- Drives the rod of an air cylinder in a 50 H9 bore, both ways.
- Datum: rear face; the rod leaves forward.
- Rod: 13.96 stub through the middle. A nut behind and a plug's foot in front clamp it with about 10 kN between faces 14 apart, on rings of 15 to 20 diameter.
- Rubber bumpers, 36.8 x 20 x 3, go on both ends and must stand 1 proud.
- Rings to carry: seal 42 x 50 x 2.8, guide ring 47 x 50 x 7.8, magnet 42 x 48.6 x 2; O-ring 14 x 1.5 on the stub.
- The rod's only other bearing is ahead of the piston; the span between them should be long.
- 10 bar: 1,963 N thrust, and 1,260 N across on the guide ring.
- 5,000 a year.

The three rings decide the length. Their grooves, with lands of 1.2 or a little less, add up to 18. The guide ring goes rearmost, because every millimetre of span to the front bearing lowers its load. At 1,260 N it bears 1,260 / (50 × 7.8) = 3.2 MPa, and the 47 root puts solid metal under it.

The body is 49.2 across, 0.4 clear of the bore all round, so the guide ring takes the side load, not the metal.

Each face has a recess of 37.2, 2 deep. It locates the 3 mm bumper with 1 proud and leaves the 14 between the clamped faces. The clamping puts 10,000 / 137 mm² = 73 MPa on them, which 6061-T6 carries.

It is turned from bar, with bore, outside and all grooves in one chucking so that they run true. The stub's O-ring groove sits at mid-length.

The model, in FreeCAD:

```python
"""Piston."""

import FreeCAD as App
import Part
from FreeCAD import Vector

BORE = 50
LEAD = 0.5  # lead-in chamfers
BREAK = 0.2  # broken edges
GLAND_W = 1.85  # groove for a 1.5 cord
CORD_ROOM = 1.2  # the cord is squeezed 20 %
PISTON_D, PISTON_L = 49.2, 18
PISTON_LAND = 1.2
LIP_ROOM = 3.15
GUIDE_W, GUIDE_ROOT = 8, 47  # on solid metal, and rearmost: rod out at 10 bar it bears 1260 N, 3.2 MPa
PISTON_SEAL_ROOT = 42
MAGNET_W = 2.15
MAGNET_ROOT = 42
BUMPER_D = 37.2
BUMPER_RECESS = 2
STUB_D = 14


def groove(root, outside, z, width):
    """Ring of a plain groove that starts at z."""
    ring = Part.makeCylinder(outside / 2, width, Vector(0, 0, z))
    return ring.cut(Part.makeCylinder(root / 2, width, Vector(0, 0, z)))


PISTON_SEAL_Z = 2 * PISTON_LAND + GUIDE_W
MAGNET_Z = PISTON_SEAL_Z + LIP_ROOM + PISTON_LAND
PISTON_GROOVES = [(GUIDE_ROOT, PISTON_LAND, GUIDE_W), (PISTON_SEAL_ROOT, PISTON_SEAL_Z, LIP_ROOM), (MAGNET_ROOT, MAGNET_Z, MAGNET_W)]

piston = Part.makeCylinder(PISTON_D / 2, PISTON_L)
piston = piston.makeChamfer(BREAK, [e for e in piston.Edges if isinstance(e.Curve, Part.Circle)])

# bumper recesses in both faces, and the stub's bore with its lead-ins
for z in (0, PISTON_L - BUMPER_RECESS):
    piston = piston.cut(Part.makeCylinder(BUMPER_D / 2, BUMPER_RECESS, Vector(0, 0, z)))
piston = piston.cut(Part.makeCylinder(STUB_D / 2, PISTON_L))
bore_edges = [e for e in piston.Edges if isinstance(e.Curve, Part.Circle) and abs(e.Curve.Radius - STUB_D / 2) < 1e-6]
piston = piston.makeChamfer(LEAD, bore_edges)

for root, z, width in PISTON_GROOVES:
    piston = piston.cut(groove(root, BORE, z, width))
piston = piston.cut(Part.makeCylinder(STUB_D / 2 + CORD_ROOM, GLAND_W, Vector(0, 0, (PISTON_L - GLAND_W) / 2)))

result = piston
Part.show(result)
```
